Carries an encoder disc on the end of a hollow motor axle, and steadies a tube that runs through it.

- Heights are from the axle's end face, positive outward.
- Axle: a ground seat, 27.98 mm across, from -4.5 to 0, with a 22 mm bore.
- Disc: 32 mm bore, 0.5 mm thick, its underside at -3.3. Its lines are 0.08 mm apart.
- Tube bearing: 23 mm outside, 4 mm wide, from +0.8. Its inner ring turns with the tube.
- A brake nut's top is at -5.4. Adjusting it must not move the disc.
- A circuit board with a 33 mm hole surrounds the part from -0.8 to +0.8.
- Speed: 2020 rpm. Loads are small.
- Must come off for brake service.
- 600 a year.

The disc's lines are 0.08 mm apart, so it must run true. Everything that centres it is therefore turned on one small piece of free-cutting steel.

The 28 mm bore has 0.02 mm of play on the axle, and the disc's pilot has as much. Together they put the disc 0.02 mm off centre at most.

An inner ledge stops on the axle's end. That sets the disc's height without touching the brake nut, which stays 1.1 mm below. The disc is bonded on a brim 38 mm across and 1 mm thick.

Above the ledge, a 22.99 mm seat grips the tube's bearing lightly. The body is 31.98 mm across and passes the board's hole with 0.5 mm all round.

One M2 set screw holds the hub to the axle and lets it come off. Steel gives it five turns of thread in a 2 mm wall.

CAD program (CadQuery, mm):

```python
"""Large encoder hub. Z starts at the joint's output face: the axle's end face lies at Z = 131.8, and +Z points outward."""

import cadquery as cq

PILOT_PLAY = 0.02
PRESS = 0.02
TUBE_BEARING_W = 4
BOARD_T = 1.6
DISC_T, ENCODER_WALL, ENCODER_BRIM, ENCODER_BRIM_T, ENCODER_LEDGE = 0.5, 2, 3, 1, 0.8
OPTICAL_H = 1
OPTICAL_GAP = 1
SET_SCREW_AT = 163

axle_d = 30
tube_bearing_d = 23
carrier_z = 113
board_post = 18

nose_d = axle_d - 2
board_z = carrier_z + board_post
disc_z = board_z - OPTICAL_H - OPTICAL_GAP - DISC_T
encoder_z, encoder_r, encoder_seat_r = disc_z - ENCODER_BRIM_T, nose_d / 2 + ENCODER_WALL, (nose_d - PILOT_PLAY) / 2
axle_top = board_z + 0.8
tube_bearing_z = axle_top + ENCODER_LEDGE

bore_r, r, top = nose_d / 2, encoder_r - PILOT_PLAY / 2, tube_bearing_z + TUBE_BEARING_W
seat_r, ledge_r, brim_r = (tube_bearing_d - PRESS / 2) / 2, tube_bearing_d / 2 - 1.2, encoder_r + ENCODER_BRIM
chamfer = 0.3

encoder_hub_outline = [
    (bore_r, encoder_z + chamfer), (bore_r + chamfer, encoder_z),
    (brim_r, encoder_z), (brim_r, disc_z), (r, disc_z),
    (r, top - chamfer), (r - chamfer, top),
    (seat_r + chamfer, top), (seat_r, top - chamfer),
    (seat_r, tube_bearing_z), (ledge_r, tube_bearing_z),
    (ledge_r, axle_top), (bore_r, axle_top),
]

encoder_screw = (
    cq.Workplane("YZ", origin=(encoder_seat_r + ENCODER_WALL, 0, axle_top - 1.5))
    .circle(1)
    .extrude(1.5 * ENCODER_WALL, both=True)
    .rotate((0, 0, 0), (0, 0, 1), SET_SCREW_AT)
)

result = (
    cq.Workplane("XZ")
    .polyline(encoder_hub_outline)
    .close()
    .revolve(360, (0, 0, 0), (0, 1, 0))
    .cut(encoder_screw)
)
```
